- Outer wall of a vacuum-insulated drinking bottle, 300,000 a year. Heights are from the floor it stands on.
- Liner: body 66.4 mm outside up to about 173, shoulder in to a 50.6 mm neck that ends at 209. It joins the shell airtight at the mouth only; along the body keep at least 2 mm of gap.
- Outer bottom: a cup 73 mm outside and 72.2 mm inside, with its upper edge at 8; airtight joint.
- Lid: its lower edge is at 194.5. Right-hand internal thread, pitch 4 mm, crests 53.7 mm and roots 55.7 mm across, 35° flanks; the tooth's centreline passes +x at 199.6 and must pull up against the neck's thread.
- 1 bar of outside air presses on the wall for life. Wet hands, bags and cup holders; food contact at the mouth.

The liner's body is wider than its neck, so it must enter from below and the shell has to be open at the foot. I deep draw it neck first from 304 stainless and trim it open; waist, bead, thread and foot are then rolled on a split mandrel.

The wall is 0.4 mm. At 73 mm across and 173 mm between foot seam and shoulder, it buckles at about 0.92·E·(t/R)^2.5/(L/R) = 4.7 bar, against 1 bar.

The mouth steps in from the 52.5 mm neck to a 50.6 mm bore for its last 3 mm, so it grips the liner where the edges are welded. The foot steps in to a 72.2 mm spigot that enters the bottom up to a step at 8.

The thread is a round ridge of 1.25 mm radius, 55 mm across, because thin sheet can't take sharp flanks. It starts at +x at 197, passes it again at 201, above the lid's tooth, and sinks into the wall over an eighth of a turn at each end. Powder coat covers the body; the neck stays bare.

The part in CadQuery (millimetres):

```python
"""Shell. The mouth steps in to grip the liner's neck; the foot steps in to a spigot for the outer bottom."""

import math

import cadquery as cq

BODY_R = 36.5
SHOULDER_Z = 181
SHOULDER_R = 17
WAIST, BEAD, NECK_Z = (28.8, 188), (35, 191.4), 194.4  # corners, before they are rounded
SHEET, NECK_R, MOUTH_R, RIM_Z = 0.4, 26.25, 25.3, 209
LAP = 3  # at each seam one wall nests in the other
FOOT_SEAM_Z = 8  # the weld fills this seam and is ground flush under the coat; its bead is left out
THREAD_D, PITCH, THREAD_Z, TURNS, RIDGE_R, RUN_OUT = 55, 4, 197, 1.625, 1.25, 0.125  # round neck thread; RUN_OUT: turns at each end


def sheet(corners, radii):
    """A round sheet-metal wall from the corners of its outer face, listed upward."""
    corners = [cq.Vector(*corner) for corner in corners]
    runs = [(b - a).normalized() for a, b in zip(corners, corners[1:])]

    # points of the outer face, each with the direction of the face there
    stations = [(corners[0], runs[0])]
    for corner, radius, run, following in zip(corners[1:], radii, runs, runs[1:]):
        half = math.atan2(run.cross(following).z, run.dot(following)) / 2
        middle = (run + following).normalized()
        setback = radius * math.tan(abs(half))
        rise = math.copysign(radius / math.cos(half) - radius, half)
        stations += [
            (corner - run * setback, run),
            (corner + cq.Vector(-middle.y, middle.x) * rise, middle),
            (corner + following * setback, following),
        ]
    stations.append((corners[-1], runs[-1]))

    outer = [(p.x, p.y) for p, d in stations]
    inner = [(p.x - SHEET * d.y, p.y + SHEET * d.x) for p, d in reversed(stations)]

    wall = cq.Workplane("YZ").moveTo(*outer[0])
    for i in range(1, len(outer) - 1, 3):
        wall = wall.lineTo(*outer[i]).threePointArc(outer[i + 1], outer[i + 2])
    wall = wall.lineTo(*outer[-1]).lineTo(*inner[0])
    for i in range(1, len(inner) - 1, 3):
        wall = wall.lineTo(*inner[i]).threePointArc(inner[i + 1], inner[i + 2])
    return wall.lineTo(*inner[-1]).close().revolve(360, (0, 0, 0), (0, 1, 0))


def coil(r, z, turns, fade):
    """A right-hand helix that passes +x at height z, between two numbers of turns; over each run-out its radius changes by fade."""
    steps = round(32 * (turns[1] - turns[0]))
    points = []
    for k in range(steps + 1):
        out = max(0, 1 - min(k, steps - k) / 32 / RUN_OUT)
        turn = turns[0] + k / 32
        radius, angle = r + fade * out**2, 2 * math.pi * turn
        points.append(cq.Vector(radius * math.cos(angle), radius * math.sin(angle), z + PITCH * turn))
    return cq.Edge.makeSpline(points)


def ridge(section_r):
    """The neck's thread; both ends sink into the wall."""
    path = coil(THREAD_D / 2 - RIDGE_R, THREAD_Z, (0, TURNS), -RIDGE_R - SHEET - 0.2)
    start = cq.Plane(origin=path.positionAt(0), normal=path.tangentAt(0))
    return cq.Workplane(start).circle(section_r).sweep(path)


SPIGOT = [(BODY_R - 2 * SHEET, FOOT_SEAM_Z - LAP - 1), (BODY_R - SHEET, FOOT_SEAM_Z - LAP + 0.5), (BODY_R - SHEET, FOOT_SEAM_Z), (BODY_R, FOOT_SEAM_Z + SHEET)]
NECK = [(NECK_R, NECK_Z), (NECK_R, RIM_Z - LAP - 1.2), (MOUTH_R + SHEET, RIM_Z - LAP), (MOUTH_R + SHEET, RIM_Z)]
SHELL = [*SPIGOT, (BODY_R, SHOULDER_Z), WAIST, BEAD, *NECK], [1.5, 0.1, 0.5, SHOULDER_R, 1.5, 1.9, 1.5, 1.2, 0.8]

bore = (
    cq.Workplane("XY")
    .cylinder(RIM_Z, NECK_R - SHEET / 2, centered=(True, True, False))
    .rotate((0, 0, 0), (0, 0, 1), 90)
)

result = ridge(RIDGE_R).cut(bore).union(sheet(*SHELL)).cut(ridge(RIDGE_R - SHEET))
```
